- When air starts to curl the fingers of an exercise glove, their drives push it back toward the wrist. This part stops it at the web between thumb and index finger.
- Datum: root of the index actuator, on the outer face of the back cloth; Y to the fingertip, X to the little finger.
- It passes the web on the line X -25.5. The edge of the 2 mm glove cloth there is at Y 28.
- The palm cloth's outer face lies 36.5 mm below the datum. One end is stitched there.
- The other end closes on the back of the hand with a hook patch, 25 x 13 x 1 mm, centred at Y -31. On the strap's middle line the cloth is flat as far back as Y -19; behind that it rolls down 60° toward the thumb, at 8 mm outside radius. The line where the roll starts runs at 20° to the strap. The base strip of the thumb's drive, 4.4 mm high, lies 1.5 mm beyond the roll, alongside the front half of the patch.
- Pull: up to 14 N, the push of the index finger's drive.
- Must be opened and closed by one hand.
- 40,000 a year.

The pull is small, so comfort at the web sets the shape. The strap is 24 mm wide and 2 mm thick, and 14 N over 48 mm² is only 0.29 MPa. It is die-cut from laminate, about 171 mm long when flat. The laminate must be a low-stretch one: the stretch neoprene of the glove's finger panels gives 35 % at 0.1 MPa, so at 0.29 MPa it would about double in length and let the glove slide back.

From the back of the hand it runs straight for 66 mm and turns 140° round the web at 6 mm inside radius. The inside of that turn reaches Y 32, and its curve clears the upper corner of the glove's edge by 0.6 mm. It then slopes down for 38 mm, eases through another 40° and lies flat on the palm for 30 mm, which is the length to stitch.

The free end is a half round of 12 mm radius. It extends past the hook patch and gives the other hand something to peel. The upper run lies 1 mm off the flat of the back cloth, the thickness of the hook patch. The roll starts at only 20° to the strap, so the cloth falls away mostly sideways: at the patch's rear edge it lies about 6 mm below the patch on the middle line as drawn, and about 15 mm at the thumb-side corner. Only about a fifth of the patch lies over the flat. The hooks hold only where they touch, so the strap has to be pressed down round the roll as it is closed; at 8 mm radius that bend is gentler than the one at the web.

As drawn it can't lie down there: its thumb-side edge would run about 5 mm into the base of the thumb's drive. From Y -15 to the tip the strap must be cut to the patch's width, 13 mm, with the tip left at Y -52, so that 8.5 mm still stands past the patch to peel. Both edges are cut alike, and one strap fits either hand. The pull there is 14 N over 26 mm², or 0.54 MPa, still small for a low-stretch laminate. The patch then just reaches the base of the thumb's drive, so its grip must be tried on a glove.

CAD program (CadQuery, mm):

```python
"""Palm strap, as worn. X runs along it toward the fingertip, as the brief's Y does, and Z leaves the back of the hand.
The origin lies at X -25.5, Y -40 from the brief's datum and 3 mm above the back cloth, on the strap's outer face."""

import math
import cadquery as cq

CLOTH = 2
HAND_DEEP = 36.5
STRAP_W = 24
STRAP_FROM = -40
STRAP_TO = 26
STRAP_R = 6
STRAP_TURN = 140
HOOK_T = 1
PALM_R = 10
PALM_L = 30


def sin(degrees):
    return math.sin(math.radians(degrees))


def cos(degrees):
    return math.cos(math.radians(degrees))


def on_fold(centre, r, heading):
    """The point of a fold toward -Z, at radius r, where the cloth has turned to this heading."""
    return centre[0] + r * sin(heading), centre[1] + r * cos(heading)


STRAP_SLOPE = (HAND_DEEP + HOOK_T + CLOTH - (STRAP_R + CLOTH / 2) * (1 - cos(STRAP_TURN)) - 11 * (1 + cos(STRAP_TURN))) / sin(STRAP_TURN)

# centres of the two folds, in X and Z
tip = (STRAP_TO - STRAP_FROM, -STRAP_R - CLOTH)
palm = (
    tip[0] + STRAP_SLOPE * cos(STRAP_TURN) + (STRAP_R - PALM_R) * sin(STRAP_TURN),
    tip[1] - STRAP_SLOPE * sin(STRAP_TURN) + (STRAP_R - PALM_R) * cos(STRAP_TURN),
)
tip_mid, palm_mid = STRAP_TURN / 2, (STRAP_TURN + 180) / 2
tip_out, palm_out = STRAP_R + CLOTH, PALM_R + CLOTH

strap = (
    cq.Workplane("XZ")
    # outer face
    .moveTo(0, 0)
    .lineTo(tip[0], 0)
    .threePointArc(on_fold(tip, tip_out, tip_mid), on_fold(tip, tip_out, STRAP_TURN))
    .lineTo(*on_fold(palm, palm_out, STRAP_TURN))
    .threePointArc(on_fold(palm, palm_out, palm_mid), on_fold(palm, palm_out, 180))
    .line(-PALM_L, 0)
    # inner face
    .line(0, CLOTH)
    .lineTo(*on_fold(palm, PALM_R, 180))
    .threePointArc(on_fold(palm, PALM_R, palm_mid), on_fold(palm, PALM_R, STRAP_TURN))
    .lineTo(*on_fold(tip, STRAP_R, STRAP_TURN))
    .threePointArc(on_fold(tip, STRAP_R, tip_mid), on_fold(tip, STRAP_R, 0))
    .lineTo(0, -CLOTH)
    .close()
    .extrude(STRAP_W / 2, both=True)
)
round_end = cq.Workplane("XY").circle(STRAP_W / 2).extrude(-CLOTH)

result = strap.union(round_end)
```
